- Presses a 3 mm steel ball against the rim of a microscope's objective turret, so that it clicks into four notches.
- Datum: the turret's axis and its upper face (z = 0, up positive).
- Fixed pad: flat, 35 mm from the axis, 13 mm wide. Two M2 screws at z = 9, 3.2 mm each side of the middle. Below z = 6.2 the pad is cut back 1.2 mm.
- Ball: attached to this part; centre 33.5 mm out at z = -2.8 while on the rim. It moves 0.33 mm inward at a notch.
- Force wanted: about 13 N on the rim, and still 4 N in a notch.
- No sideways play. Thousands of clicks a year; wiped with ethanol.
- 4,000 a year.

A flat leaf gives force and sideways guidance in one piece, with no pivot to wear. It is laser cut from 0.3 mm hard 301 strip, 17.6 x 12 mm, and bent on a 3 mm radius just below the screws.

On the rim the leaf leans in 4 degrees. Its free bend is set further in, so that at least 4 N remain in a notch. Bent to only those 4 degrees, it would not press at all. A plain 12 mm strip, 9.8 mm long, gives 16 N/mm, and the taper and the hole bring that to about 14. So 13 N take 0.9 mm, or 6 degrees more: the leaf is bent to 10 degrees, and the model shows it so, before it is fitted. Some 8 N then remain in a notch. The forces are estimates to be tested.

The rim pushes the leaf away from the pad, so it bends from the lower edge of the 4 mm screw heads, 9.8 mm from the ball. There, 13 x 9.8 = 127 N mm on a 12 x 0.3 mm section gives 710 MPa. The leaf tapers toward the ball, and a 4 mm hole halfway brings the stress there to about the same, so the bending is shared. The ball sits in a 2.45 mm hole and is soldered.

The model, in build123d:

```python
"""Detent leaf, free, as it is bent. z = 0 is 8.5 mm below the turret's upper face; x runs from the turret's axis toward the pad."""

from math import radians, sin, tan
from build123d import *

CUT = Mode.SUBTRACT
SIDES = (-1, 1)
PLAY = 0.05  # room for solder at the ball
ACROSS = Plane.XZ  # outlines in (x, z); its normal is -y


def slope(angle):
    return tan(radians(angle))


def outline(points):
    """A face that looks up, through corners (x, y) or (x, y, radius)."""
    if sum(a[0] * b[1] - b[0] * a[1] for a, b in zip(points, [*points[1:], points[0]])) < 0:
        points = points[::-1]
    corners = []
    for before, (x, y, *r), after in zip([points[-1], *points], points, [*points[1:], points[0]]):
        at = Vector(x, y)
        a, b = ((Vector(p[:2]) - at).normalized() for p in (before, after))
        half = radians(a.get_angle(b) / 2)
        corners.append([at + a * (r[0] / tan(half)), at + (a + b).normalized() * (r[0] / sin(half) - r[0]), at + b * (r[0] / tan(half))] if r else [at])
    edges = []
    for corner, following in zip(corners, [*corners[1:], corners[0]]):
        edges += [Edge.make_three_point_arc(*corner)] if len(corner) == 3 else []
        edges += [Edge.make_line(corner[-1], following[0])]
    return Face(Wire(edges))


def prism(points, start, end, draft=0, on=Plane.XY, mode=Mode.ADD, blend=0):
    """Extrudes an outline from start to end, narrowing by the draft; blend rounds the edges at the end."""
    way = 1 if end > start else -1
    face, length = outline([(x, way * y, *r) for x, y, *r in points]), (0, 0, abs(end - start))
    solid = Solid.extrude_taper(face, length, draft) if draft else Solid.extrude(face, length)
    if blend:
        solid = solid.fillet(blend, solid.faces().sort_by(Axis.Z)[-1].edges())
    return add(Plane(on.offset(start).origin, on.x_dir, on.z_dir * way) * solid, mode=mode)


def pin(at, d, start, end, draft=0, on=Plane.XY, mode=Mode.ADD):
    """A round boss or hole from start to end, narrowing by the draft."""
    length, base = abs(end - start), Plane(on.from_local_coords((*at, start)), z_dir=on.z_dir * (end - start))
    return add(Solid.make_cone(d / 2, d / 2 - length * slope(draft), length, base) if draft else Solid.make_cylinder(d / 2, length, base), mode=mode)


BALL_Z = 5.8  # the hole in the free leaf; on the rim the ball's centre stands at 5.7
PAD_X = 35
LEAF_SCREW_Z = 17.5
LEAF_SCREW_Y = 3.2
LEAF_T, LEAF_BEND_Z, LEAF_ANGLE, LEAF_R, LEAF_SEAT = 0.3, 14.5, 10, 3, 2.4  # the angle is the free bend; the rim presses it back to about 4
LEAF_OUTLINE = [(-6, 20.3, 2), (6, 20.3, 2), (6, 13, 3), (2.8, 2.85, 2.5), (-2.8, 2.85, 2.5), (-6, 13, 3)]  # y, z
LEAF_CUTS = [*(((side * LEAF_SCREW_Y, LEAF_SCREW_Z), 2.2) for side in SIDES), ((0, 10.7), 4), ((0, BALL_Z), LEAF_SEAT + PLAY)]  # place, diameter

knee, drop = LEAF_BEND_Z, 14 * slope(LEAF_ANGLE)
lean = LEAF_T * slope(LEAF_ANGLE / 2)  # keeps the strip's thickness below the bend
with BuildPart() as leaf:
    prism(LEAF_OUTLINE, PAD_X - 3, PAD_X + 1, on=Plane.YZ)
    prism([(PAD_X, 21), (PAD_X, knee, LEAF_R), (PAD_X - drop, knee - 14), (PAD_X - drop + LEAF_T, knee - 14 - lean), (PAD_X + LEAF_T, knee - lean, LEAF_R + LEAF_T), (PAD_X + LEAF_T, 21)], -8, 8, on=ACROSS, mode=Mode.INTERSECT)
    for at, d in LEAF_CUTS:
        pin(at, d, PAD_X - 2, PAD_X + 1, on=Plane.YZ, mode=CUT)

result = leaf.part
```
